- Links a rover's rear suspension beam to the lower, horizontal stub that carries one steered wheel.
- Datum: the centre of this part's lower end, 23 mm inside the stub. The stub's bore is 25.1 mm, horizontal and open at both ends.
- The beam is a 32 mm tube with 3 mm wall, its axis 82 mm above the datum. A 25 mm hole enters it from below at 56° to the horizontal, aimed at a point on the axis 105 mm inboard of the datum.
- A cable of 6 mm runs inside from beam to stub. Its plug, 13 mm across and 25 mm long, lies inside the lower end.
- Worst load: 740 N along the direction of travel, square to the plane of this part, at a hub 181.5 mm outboard and 115 mm below the datum.
- The joined frame can be heat-treated as a whole. Four are needed a year.

The plug needs more than 13 mm of bore and the sockets fix 25 mm outside, so the wall is the free choice. From the hub to the beam's axis the load has a lever of 323 mm along the upper leg, which gives 239 N m of bending, with 94 N m of twist.

With a 5 mm wall the modulus is 1,335 mm³ and the combined stress 190 MPa. A 3 mm wall would reach 247, past the 240 MPa yield of 6061-T6. The 5 mm wall leaves a 15 mm bore.

One bent tube avoids a mitred weld at the knee. The bend has a 50 mm centreline radius, twice the diameter, and turns 56°. Its outside stretches by 25%, and 6061-T6 breaks at about 10%, so the tube is bought annealed and bent before it is welded. It follows a 23 mm straight that lies in the stub, and a 69 mm straight leads up into the beam, ending 3 mm short of its axis.

The annealed tube is soft along its whole length, and welding would soften a hard one, so it relies on the welded frame being solution-treated, quenched and aged to T6.

CAD program (OpenSCAD, mm):

```openscad
// Rear drop tube. From its socket in the stub, along +x and up.

$fn = 192;

BEAM_Z = 322;
STUB_Z = 240;
DROP_D = 25;
DROP_WALL = 5;
DROP_ANGLE = 56;
DROP_SHORT = 3;
DROP_BEND = 50;
DROP_L = (BEAM_Z - STUB_Z) / sin(DROP_ANGLE);
BEND_RUN = DROP_BEND * tan(DROP_ANGLE / 2);
REAR_SOCKET = 23;
eps = 0.01;

// A round bar along the tube's path, longer by over at both ends.
module bar(d, over = 0) {
    // socket
    translate([-over, 0, 0])
        rotate([0, 90, 0])
            cylinder(d = d, h = REAR_SOCKET + over + eps);

    translate([REAR_SOCKET, 0, DROP_BEND]) {
        // knee
        rotate([90, 0, 0])
            rotate([0, 0, -90])
                rotate_extrude(angle = DROP_ANGLE)
                    translate([DROP_BEND, 0])
                        circle(d = d);

        // leg up to the beam
        rotate([0, -DROP_ANGLE, 0])
            translate([-eps, 0, -DROP_BEND])
                rotate([0, 90, 0])
                    cylinder(d = d, h = DROP_L - BEND_RUN - DROP_SHORT + over + eps);
    }
}

difference() {
    bar(DROP_D);
    bar(DROP_D - 2 * DROP_WALL, over = 1);
}
```
